At the back of a servo motor, one shield has to carry the rear bearing, a holding brake ahead of it and the speed feedback behind it. Positions count rearward from the motor's mounting face: the housing, a cross 115 mm across with 75 mm arms, ends at 210 with a 104 mm bore, 5.2 mm deep, and M6 threads at ±51 by ±33 mm; the brake, 80 mm across and holding 6.5 N m, seats at 233 on three M4 screws on a 72 mm circle, one of them straight below the axis; the bearing, 40 mm outside, lies from 235 to 247 under 104 N and must be free to shift 0.5 mm forward; and a cover with a 104 mm bore meets the shield at 246, held by four M4 screws on a 94 mm circle, at 45 degrees to the upright. The feedback carrier centres in the bearing's bore, rests on a face at 251 and is held by three M3 screws on an 89 mm circle, one of them straight above the axis; the body is IP65, and 4,000 are made a year.

The main fits are round and share one axis, so I cast it in A356 in a gravity die and turn the fits.

A 5 mm cross-shaped plate takes the M6 screws. A barrel of 111 mm follows, and its 6 mm back wall carries the bearing hub. The bearing bore starts at 234.2, which leaves 0.8 mm ahead of the ring for its shift, and runs on to 251 so that the feedback carrier centres in the same bore.

Three ribs in the barrel end in lugs, turned to 80.04 mm over a length of 4 mm. They centre the brake without a full ring, and bosses on the same ribs hold its M4 threads.

Each end has a 104 mm pilot, 5 mm long, with an O-ring groove. The M4 threads are blind, 9 mm deep; the three M3 threads go through the back wall.

The model, in build123d:

```python
"""Rear shield."""

from math import radians, tan
from build123d import *

LEAD_IN = 0.5
SLIP, PILOT_PLAY, COVER_PLAY = 0.04, 0.02, 0.1  # play of the brake, added to its lugs; of the shield in the housing and in the cover, taken off the shield
CLEARANCE = {2: 2.2, 2.5: 2.9, 3: 3.4, 4: 4.5, 6: 6.6}
PITCH = {2.5: 0.45, 3: 0.5, 4: 0.7, 5: 0.8, 6: 1}
CAST_DRAFT, CAST_STOCK, CAST_FILLET = 2, 1, 1.5  # gravity die castings
DIE_DRAFT = 1
FRAME = 115
FLANGE_T = 10
RIB_W = 4
BOSS_D, SMALL_BOSS_D = 10, 8
REAR_PILOT_D = 104
PILOT_L = 5
PILOT_WALL = 4
GLAND_W = 2.1
GLAND_DEPTH = 1.15
GLAND_LAND = 1.3
HOUSING_L = 200
REAR_AT = FLANGE_T + HOUSING_L
ARM_W = 75
ARM_ROOT_R = 8
PORT_X = 51
PORT_Y = 33
REAR_PLATE_T = 5
BARREL_D = 111
SEAM_AT = 246
RELIEF_X, RELIEF_Y, RELIEF_W, RELIEF_R = 29.5, 43, 14, 1.5
BACK_AT, BACK_WALL, REAR_HUB_D = SEAM_AT + PILOT_L, 6, 52
COVER_D = 110
COVER_CIRCLE = 94
SHIELD_THREAD = (4, 9)  # size, depth
BRAKE_D = 80
BRAKE_SEAT_AT = 233
BRAKE_CIRCLE = 72
BRAKE_ANGLE = 30
BRAKE_PILOT_D = BRAKE_D + SLIP
BRAKE_PILOT_L = 4
REAR_BEARING = (17, 40, 12, 24.4)  # 6203
REAR_BEARING_AT, REAR_FLOAT, REAR_LIP_D = 235, 0.8, 36
CLAMP_CIRCLE = 89
CLAMP_ANGLE = 90
ON_FLOOR = (Align.CENTER, Align.CENTER, Align.MIN)
HANGING = (Align.CENTER, Align.CENTER, Align.MAX)


def lean(depth, angle=CAST_DRAFT):
    """What a drafted wall gains over its depth."""
    return depth * tan(radians(angle))


def outline(corners, plane=Plane.XY):
    """A sketch through corners (u, v), or (u, v, radius) where one is rounded."""
    points = [c[:2] for c in corners]
    if sum(a[0] * b[1] - a[1] * b[0] for a, b in zip(points, points[1:] + points[:1])) < 0:
        points.reverse()
    with BuildSketch(plane) as sketch:
        Polygon(*points, align=None)
        for u, v, radius in (c for c in corners if len(c) == 3):
            fillet(sketch.vertices().sort_by_distance((u, v, 0))[0], radius)
    return sketch.sketch


def half_section(corners):
    """The sketch (radius, z) that a round piece is revolved from."""
    return outline(corners, Plane.XZ)


def tap_drill_depth(size, depth):
    return depth + 3 * PITCH[size]


def tapped_hole(size, depth):
    """A blind tapped hole that runs down from the origin: thread, tap drill and drill point."""
    core, drilled = (size - PITCH[size]) / 2, tap_drill_depth(size, depth)
    with BuildPart() as hole:
        revolve(half_section([(0, 0), (size / 2, 0), (size / 2, -depth), (core, -depth), (core, -drilled),
                              (0, -drilled - lean(core, 20))]), Axis.Z)
    return hole.part


def pilot_profile(diameter, root, tip, play=PILOT_PLAY):
    """A pilot from its shoulder to its tip, with the O-ring gland and the lead-in."""
    r, way = (diameter - play) / 2, 1 if tip > root else -1
    near, far = root + way * GLAND_LAND, root + way * (GLAND_LAND + GLAND_W)
    floor = diameter / 2 - GLAND_DEPTH
    return [(r, root), (r, near), (floor, near), (floor, far), (r, far), (r, tip - way * LEAD_IN), (r - LEAD_IN, tip)]


def cross_corners(across, arm, tip_radius, root_radius):
    """The twelve corners of a cross."""
    a, b = across / 2, arm / 2
    quarter = [(a, -b, tip_radius), (a, b, tip_radius), (b, b, root_radius)]
    return [(x * c - y * s, x * s + y * c, r) for c, s in ((1, 0), (0, 1), (-1, 0), (0, -1)) for x, y, r in quarter]


def rear_shield_casting():
    """The rear shield as it leaves the die, which parts at the front of the plate."""
    s, f = CAST_STOCK, CAST_FILLET
    mouth, floor = REAR_AT - PILOT_L - s, BACK_AT - BACK_WALL
    inside, pilot, seat = REAR_PILOT_D / 2 - PILOT_WALL, REAR_PILOT_D / 2 + s, REAR_BEARING[1] / 2 - s
    hub_h = floor - BRAKE_SEAT_AT + s
    with BuildPart() as casting:
        # Pilot, barrel, back wall and bearing hub
        revolve(half_section([
            (inside, mouth), (pilot, mouth), (pilot + lean(PILOT_L), REAR_AT - s, f), (BARREL_D / 2, REAR_AT - s),
            (COVER_D / 2, SEAM_AT + s), (pilot + lean(PILOT_L), SEAM_AT + s, f), (pilot, BACK_AT + s),
            (seat, BACK_AT + s), (seat - lean(hub_h), REAR_BEARING_AT + s), (REAR_LIP_D / 2 - s - 0.2, REAR_BEARING_AT),
            (REAR_LIP_D / 2 - s, floor - hub_h), (REAR_HUB_D / 2, floor - hub_h),
            (REAR_HUB_D / 2 + lean(hub_h), floor, 2 * f), (inside - lean(floor - mouth), floor, 2 * f)]), Axis.Z)
        # Reliefs in the barrel's outside, behind the corners of the plate's upper and lower arms
        with BuildSketch(Plane.XY.offset(BACK_AT + s)), GridLocations(2 * RELIEF_X + RELIEF_W, 2 * RELIEF_Y + RELIEF_W, 2, 2):
            RectangleRounded(RELIEF_W, RELIEF_W, RELIEF_R)
        extrude(amount=REAR_AT - BACK_AT - s, taper=DIE_DRAFT, mode=Mode.SUBTRACT)
        # Plate with the housing's outline
        with BuildPart():
            extrude(outline(cross_corners(FRAME, ARM_W, f, ARM_ROOT_R), Plane.XY.offset(REAR_AT - s)),
                    amount=REAR_PLATE_T + s, taper=DIE_DRAFT)
            with Locations((0, 0, REAR_AT)):
                Hole(inside + s)
        # Ribs and bosses for the brake, bosses for the cover
        with BuildSketch(Plane.XY.offset(floor + s)), PolarLocations(BRAKE_CIRCLE / 2 + s, 3, BRAKE_ANGLE):
            Rectangle(inside - REAR_HUB_D / 2 + 3 * s, RIB_W + s)
        extrude(amount=-(hub_h - s), taper=CAST_DRAFT)
        with Locations((0, 0, floor)):
            with PolarLocations(BRAKE_CIRCLE / 2, 3, BRAKE_ANGLE):
                Cone(SMALL_BOSS_D / 2, SMALL_BOSS_D / 2 + lean(hub_h), hub_h, align=HANGING)
            with PolarLocations(COVER_CIRCLE / 2, 4, 45):
                Cone(BOSS_D / 2, BOSS_D / 2 + lean(hub_h), hub_h - 3 * s, align=HANGING)
        # Lugs on the ribs, which centre the brake
        lug_at, lug_from = BRAKE_SEAT_AT - BRAKE_PILOT_L, BRAKE_D / 2 - s
        with BuildSketch(Plane.XY.offset(lug_at)), PolarLocations(lug_from, 3, BRAKE_ANGLE):
            RectangleRounded(inside + s - lug_from, RIB_W + s, f, align=(Align.MIN, Align.CENTER))
        extrude(amount=floor + s - lug_at, taper=-CAST_DRAFT)
    return casting.part


REAR_PILOT_PROFILE = pilot_profile(REAR_PILOT_D, REAR_AT, REAR_AT - PILOT_L)
COVER_PILOT_PROFILE = pilot_profile(REAR_PILOT_D, SEAM_AT, BACK_AT, COVER_PLAY)
BRAKE_PILOT_PROFILE = [(BRAKE_PILOT_D / 2 + LEAD_IN, BRAKE_SEAT_AT - BRAKE_PILOT_L),
                       (BRAKE_PILOT_D / 2, BRAKE_SEAT_AT - BRAKE_PILOT_L + 2 * LEAD_IN), (BRAKE_PILOT_D / 2, BRAKE_SEAT_AT)]
REAR_SEAT_PROFILE = [(REAR_LIP_D / 2, BRAKE_SEAT_AT), (REAR_LIP_D / 2, REAR_BEARING_AT - REAR_FLOAT),
                     (REAR_BEARING[1] / 2, REAR_BEARING_AT - REAR_FLOAT), (REAR_BEARING[1] / 2, BACK_AT - LEAD_IN),
                     (REAR_BEARING[1] / 2 + LEAD_IN, BACK_AT)]

mouth, before, behind = REAR_AT - PILOT_L, REAR_AT - 2 * PILOT_L, BACK_AT + 3
with BuildPart() as shield:
    add(rear_shield_casting())
    revolve(half_section([
        (0, before), (FRAME, before), (FRAME, REAR_AT), *REAR_PILOT_PROFILE, (BRAKE_PILOT_PROFILE[0][0], mouth), *BRAKE_PILOT_PROFILE,
        *REAR_SEAT_PROFILE, *COVER_PILOT_PROFILE[::-1], (FRAME, SEAM_AT), (FRAME, behind), (0, behind)]),
        Axis.Z, mode=Mode.SUBTRACT)
    with Locations((0, 0, REAR_AT)), GridLocations(2 * PORT_X, 2 * PORT_Y, 2, 2):
        Cylinder(CLEARANCE[6] / 2, REAR_PLATE_T, align=ON_FLOOR, mode=Mode.SUBTRACT)
    with Locations((0, 0, BRAKE_SEAT_AT)), PolarLocations(BRAKE_CIRCLE / 2, 3, BRAKE_ANGLE):
        add(tapped_hole(*SHIELD_THREAD), rotation=(180, 0, 0), mode=Mode.SUBTRACT)
    with Locations((0, 0, BACK_AT)):
        with PolarLocations(COVER_CIRCLE / 2, 4, 45):
            add(tapped_hole(*SHIELD_THREAD), mode=Mode.SUBTRACT)
        with PolarLocations(CLAMP_CIRCLE / 2, 3, CLAMP_ANGLE):
            Cylinder(3 / 2, BACK_WALL + 2, align=HANGING, mode=Mode.SUBTRACT)

result = shield.part
```
